A soldering robot drives its solder wire from both sides, so the pressure roller must be geared to the feed wheel 26 mm away, and the wire pushes it up to 0.6 mm further off; heights here count from the feeder plate's face. The wheel's gear has 34 teeth of module 1 and spans 1 to 5 mm, and the wheel itself, 33.8 mm in diameter, spans 5 to 17 mm. Our part carries the roller, which is 17.8 mm in diameter and 13 mm long with a 10 mm bore, is taken off and turned end for end when the wire size changes, and is held by an M3 set screw at mid-length; inside, it takes a pressed-in bush 6 mm outside and 18 mm long, on an axle whose 8 mm head begins at 19 mm. Expect 24 N at the teeth and 24 N of roller pressure. 400 are needed yearly.

A centre distance of 26 mm and 34 teeth leave 18 teeth for this gear. When the wire parts the centres to 26.6 mm, the contact ratio falls from 1.6 to 1.05, so each pair of teeth still takes over before the last one lets go. Gear and hub are one piece of C45, turned and reamed, then hobbed on the bore so that the teeth run true to the bush.

The teeth are 4 mm wide and the part runs 0.2 mm off the plate, so 3.2 mm of them mesh. The load on them is about 24 / (3.2 x 1 x 0.3) = 25 MPa. They end 0.8 mm below the feed wheel, whose rim would otherwise foul their tips. For the same reason the roller mustn't overlap the wheel's gear: a 14 mm collar lifts it to 5.6 mm on the part, 0.8 mm clear.

The hub is 9.97 mm, so the roller slides off by hand. A short flat, 4.5 mm off the axis and centred under the roller, takes the set screw from either end and keeps its burr below the hub's surface. At 18.6 mm long, the part stays 0.2 mm short of the axle's head.

CAD program (CadQuery, mm):

```python
"""Roller gear. z = 0 is its toothed end, 0.2 mm in front of the feeder plate's face."""

import math
import cadquery as cq

GEAR_MODULE = 1
ROLLER_TEETH = 18
GEAR_T = 4
BACKLASH = 0.08
ROLLER_L = 13
ROLLER_BORE = 6
ROLLER_HUB_D = 10
ROLLER_SEAT = 5.6
ROLLER_FLAT = 4.5


def gear_outline(teeth):
    """Involute teeth of 20 degrees, one centred on +x."""
    pitch_r, angle = GEAR_MODULE * teeth / 2, math.radians(20)
    base, tip, root = pitch_r * math.cos(angle), pitch_r + GEAR_MODULE, pitch_r - 1.25 * GEAR_MODULE

    def point(k, side, r):
        a = math.acos(min(base / r, 1))
        half = (math.pi * GEAR_MODULE / 2 - BACKLASH) / (2 * pitch_r) + math.tan(angle) - angle - math.tan(a) + a
        turn = 2 * math.pi * k / teeth + side * half
        return r * math.cos(turn), r * math.sin(turn)

    outline = cq.Workplane("XY").moveTo(*point(-1, 1, root))
    for k in range(teeth):
        outline = (
            outline.lineTo(*point(k, -1, root))
            .lineTo(*point(k, -1, base))
            .threePointArc(point(k, -1, pitch_r), point(k, -1, tip))
            .lineTo(*point(k, 1, tip))
            .threePointArc(point(k, 1, pitch_r), point(k, 1, base))
            .lineTo(*point(k, 1, root))
        )
    return outline.close()


hub, end = ROLLER_HUB_D - 0.03, ROLLER_SEAT + ROLLER_L

# for the roller's set screw
flat = (
    cq.Workplane("XY", origin=(-(ROLLER_HUB_D + ROLLER_FLAT) / 2, 0, ROLLER_SEAT + ROLLER_L / 2))
    .box(ROLLER_HUB_D - ROLLER_FLAT, 2 * ROLLER_HUB_D, 4)
)

result = (
    cq.Workplane("XY")
    .circle(14 / 2)
    .extrude(ROLLER_SEAT)
    .faces(">Z")
    .workplane()
    .circle(hub / 2)
    .extrude(ROLLER_L)
    .faces(">Z")
    .chamfer(0.4)
    .union(gear_outline(ROLLER_TEETH).extrude(GEAR_T))
    .cut(cq.Workplane("XY").circle(ROLLER_BORE / 2).extrude(end))
    .cut(flat)
)
```
